- One of two outer beams that carry a 3D printer's heated plate between two side arms.
- Datums: the bed's centre and the underside of the arms.
- The arms are 60 mm high, with inner faces 1598 mm apart. Each inner face has 8 mm T-slots at heights of 15 and 45 mm, with key holes 470 mm from the centre line.
- The plate lies on a 5 mm insulating strip, 30 mm wide, whose underside is at 60 mm. Its M5 screws come down 470 mm from the centre line, at 260 and 780 mm to either side of the middle.
- Load: a compact print of 80 kg may stand on the middle of one beam. With 13 kg of plate that is 93 x 9.81 = 910 N.
- The plate reaches 100 °C. The rear beam also holds a small junction box on its outer face.
- 80 a year.

A beam that needs screw points along its top, a box on its side and threads in its ends suits slotted profile. I use 60 x 60 mm 6063, as high as the arms, so its top is level with theirs. It is sawn to 1598 mm and anodised black.

Only two of its four cores are tapped at each end, M8 and 24 mm deep. They lie one above the other, 470 mm from the bed's centre, where the arms have their key holes. The screws' heads sit in the arms' slots, so the joint needs no brackets. A top slot runs on the same line and takes the plate's screws.

Strength is no issue: even with the whole load at the middle, 910 x 1598 / 4 over about 14,300 mm³ is 25 MPa. Sag decides. With about 43 cm⁴, an 80 kg print on the middle of one beam bends it by 785 x 1598³ / (48 x 70,000 x 430,000) = 2.2 mm. That is the price of a light beam, and is to be tested.

CAD program (FreeCAD, mm):

```python
"""Bed beam, drawn along z from one end, with x up and y toward the bed's centre.

Its axis, x = y = 0, lies 30 above the underside of the arms and 485 from the bed's centre line.
"""

import FreeCAD as App
import Part
from FreeCAD import Vector

# 30 mm grid profile with 8 mm slots
GRID = 30
MOUTH = 8.2
LIP = 2.2
WIDE = 16.5
KNEE = 5.2
FLOOR = 9
CORE = 6.8
TAP = 8
WEB = 2.2

BOTH = (-1, 1)
CELLS = [side * GRID / 2 for side in BOTH]
ARM_X = 799
LENGTH = 2 * ARM_X


def prism(points):
    """A bar of full length through corners (x, y)."""
    corners = [Vector(x, y, 0) for x, y in points]
    face = Part.Face(Part.makePolygon(corners + corners[:1]))
    return face.extrude(Vector(0, 0, LENGTH))


def turned(shape, angle):
    return shape.rotated(Vector(0, 0, 0), Vector(0, 0, 1), angle)


def slot_corners():
    """A T-slot as (across, depth under the face)."""
    half = [
        (MOUTH / 2, -1),
        (MOUTH / 2, LIP),
        (WIDE / 2, LIP),
        (WIDE / 2, KNEE),
        (WIDE / 2 - FLOOR + KNEE, FLOOR),
    ]
    return half + [(-a, d) for a, d in half[::-1]]


def profile(tapped):
    """A length of profile along z, with a core hole in each cell and hollows between them. tapped: the cores that are tapped at both ends."""
    h = GRID
    bar = Part.makeBox(2 * h, 2 * h, LENGTH, Vector(-h, -h, 0))
    bar = bar.makeFillet(LIP, [e for e in bar.Edges if abs(e.Length - LENGTH) < 1e-5])

    slots = []
    for x in CELLS:
        slot = prism([(x + a, h - d) for a, d in slot_corners()])
        slots += [turned(slot, angle) for angle in (0, 90, 180, 270)]
    bar = bar.cut(slots)

    neck, room, knee = GRID / 2 - WIDE / 2 - WEB, FLOOR, KNEE + 0.45 * WEB
    arm = [
        (room, h - knee - room + neck),
        (neck, h - knee),
        (neck, h - WEB),
        (-neck, h - WEB),
        (-neck, h - knee),
        (-room, h - knee - room + neck),
    ]
    hollow = prism(arm + [(-a, -b) for a, b in arm])
    bar = bar.cut(hollow).cut(turned(hollow, 90))

    bar = bar.cut([Part.makeCylinder(CORE / 2, LENGTH, Vector(x, y, 0)) for x in CELLS for y in CELLS])

    depth = 3 * TAP
    bar = bar.cut([Part.makeCylinder(TAP / 2, depth, Vector(x, y, z)) for x, y in tapped for z in (0, LENGTH - depth)])
    return bar.removeSplitter()


inner = [(x, GRID / 2) for x in CELLS]

result = profile(inner)
Part.show(result)
```
